- A motor's can is 68 mm outside and only 2 mm thick, too thin for the flux of its magnets. This part adds the missing iron.
- Datum: shaft axis, and the magnets' middle as height 0, positive toward the front.
- Magnets inside the can: heights -20 to 20, two arcs of 135°, opposite each other. Each pole gives 0.65 mWb at 20 °C. Keep the steel below about 1.7 T.
- Cooling holes in the can end at height -23 and must stay open. Between the magnets, where the flux passes from pole to pole, the can's wall is whole from height -31 to 26.
- The motor hangs on rubber in a plastic cup, whose inside radius is 37.57 at height -22 and grows forward. Leave 1 mm for movement.
- A rubber seal bears on the outside from height 3 to 11.
- Damp air, -30 to 70 °C; 200,000 a year.

Half of each pole's flux, 0.325 mWb, runs each way round the can. Over a length of 44 mm the can alone has 88 mm² of steel and would need 3.7 T. A ring 2.5 mm thick brings the section to 4.5 x 44 = 198 mm², and the field to 1.64 T at 20 °C. That is close to the limit, but a 3 mm ring would leave only 0.57 mm to the cup. This one leaves 1.07.

At -30 °C ferrite gives about 10% more flux, 0.358 mWb each way, which would mean 1.81 T in this section alone. But the bare can beyond the ring's ends takes a share: 13 mm of it adds 26 mm², and over 224 mm² the field is 1.60 T.

The ring is flat strip of zinc-coated DX51D, rolled round, so there is no tube to machine. It is 44 mm long: 2 mm past the magnets at each end, and still 1 mm clear of the cooling holes. Rolling leaves a 1 mm seam. I put it over the middle of a pole, where the flux parts to either side and none has to cross the gap. Two spot welds beside the seam hold the ring on the can.

CAD program (OpenSCAD, mm):

```openscad
/*
Flux ring. Rolled from strip; its seam lies over the middle of a pole, where no flux crosses.

z runs forward along the shaft's axis; the brief's height 0, the magnets' middle, is at z = 65.
*/

$fn = 180;

YOKE_T = 2;
BORE_R = 32;
YOKE_R = BORE_R + YOKE_T;

// yoke and flux ring carry the magnets' flux below the steel's knee
FLUX_T = 2.5;
FLUX_Z = [43, 87];
FLUX_SEAM = 1;

gap = FLUX_SEAM / YOKE_R * 180 / PI;

module ring() {
    rotate([0, 0, gap / 2])
        rotate_extrude(angle = 360 - gap)
            translate([YOKE_R, FLUX_Z[0]])
                square([FLUX_T, FLUX_Z[1] - FLUX_Z[0]]);
}

ring();
```
